- Four of these lift a full bottle crate of 19.3 kg by its rim. A crate must not open them by its weight.
- Datum: the axis of the 20 mm shaft that swings the hook, to which it is welded. "Out" is toward the crate's wall.
- Crate: outer face 4 mm out; rim's inner face 10 mm in; rim's lower edge 161 mm below, with an opening under it. From the crate's top, 111 mm below, downward, nothing may pass the outer face.
- Rails and blocks fill the space from 20 mm in outward, between 25 and 109 mm below.
- Bottle necks, 28 mm across and 70 mm apart, stand either side of the hook.
- To open, the foot swings inward by about 11°.
- Crates may sit 4 mm low when the hook closes.
- Load: 190 N on the rim; 146 N m from the shaft if this toe alone jams, as it then takes the air cylinder's whole 1,178 N at 124 mm.
- Food hall, wet. 6,400 a year.

The rails force the shape. From the hub the shank steps inward, runs down 22 to 50 mm inside the shaft, and returns outward under the rim.

The seat is the key surface. Its two ends both lie 161.4 mm from the shaft's axis, so it follows a circle about it. The crate's weight then points at the shaft and has almost no lever to open the hook. Beyond the seat a ramp falls about 6 mm over 7 mm, and lifts a low rim as the hook closes. The toe's 3 mm round cuts off the ramp's end, which leaves enough to take a rim 4.8 mm low. A ramp of 4 mm over 5 mm would take one only 2.8 mm low, and one 4 mm low would meet the steep round and be pushed outward rather than up. The toe ends 2 mm inside the crate's outer face.

I use 8 mm stainless plate. It passes easily between the necks and needs no paint. The shank is 28 mm wide: 146 N m / (8 × 28² / 6 mm³) = 140 MPa when one toe alone jams. 304 yields at about 210 MPa, so a shank of 20 mm, which would see 274 MPa, would bend. The narrowest place is the bend under the hub, 24.8 mm across: 146 N m / (8 × 24.8² / 6 mm³) = 178 MPa.

The bore is 20.3 mm, loose enough to slide along the shaft before welding. Laser cutting gives the whole form, and tumbling breaks the edges.

The model, in CadQuery:

```python
"""Hook. Its ramp lifts the rim onto the seat. The seat follows a circle about the shaft, so the crate's weight can't open it."""

import cadquery as cq

RAIL = 40
RAIL_TOP = -112
HOOK_SHAFT_D = 20
HOOK_SHAFT_Y = 146
HOOK_SHAFT_Z = -87
HOOK_SHEET = 8
HOOK_HUB_R = 16
GUIDE_BLOCK = (62, 30, 44)
CRATE = (378, 300, 300)
CRATE_WINDOW = (326, 208, 50)
CRATE_RIM, CRATE_PLAY, HOOK_RAMP = 14, 2, (7, 6)  # the ribbed rim's width; the hung crate's gap under the gripper's pads; the ramp's length and fall
HOOK_INSET = 2  # a shut hook's toe ends so far inside the crate's wall, so crates can stand wall to wall
PAD_UNDER = RAIL_TOP - RAIL - GUIDE_BLOCK[2]
CRATE_TOP = PAD_UNDER - CRATE_PLAY
HOOK_TOE, HOOK_NOSE = CRATE_TOP - CRATE_WINDOW[2] - HOOK_SHAFT_Z, CRATE[1] / 2 - CRATE_RIM - 1.5 - HOOK_SHAFT_Y

tip, low = CRATE[1] / 2 - HOOK_INSET - HOOK_SHAFT_Y, HOOK_TOE - HOOK_RAMP[1]
hook = (
    cq.Workplane("XY")
    .polyline([(0, HOOK_HUB_R), (-21, HOOK_HUB_R), (-50, -14), (-50, HOOK_TOE - 20), (tip, HOOK_TOE - 16), (tip, low), (tip - HOOK_RAMP[0], HOOK_TOE - 0.3), (HOOK_NOSE, HOOK_TOE),
               (HOOK_NOSE, HOOK_TOE + 30), (-22, HOOK_TOE + 50), (-22, -HOOK_HUB_R), (0, -HOOK_HUB_R)])
    .close()
    .extrude(HOOK_SHEET)
    .edges("|Z").filter(lambda e: -51 < e.Center().x < -12).fillet(8)
    .edges("|Z and >X").fillet(3)
    .union(cq.Workplane("XY").circle(HOOK_HUB_R).extrude(HOOK_SHEET))
    .cut(cq.Workplane("XY").circle(HOOK_SHAFT_D / 2 + 0.15).extrude(HOOK_SHEET))
)

result = hook
```
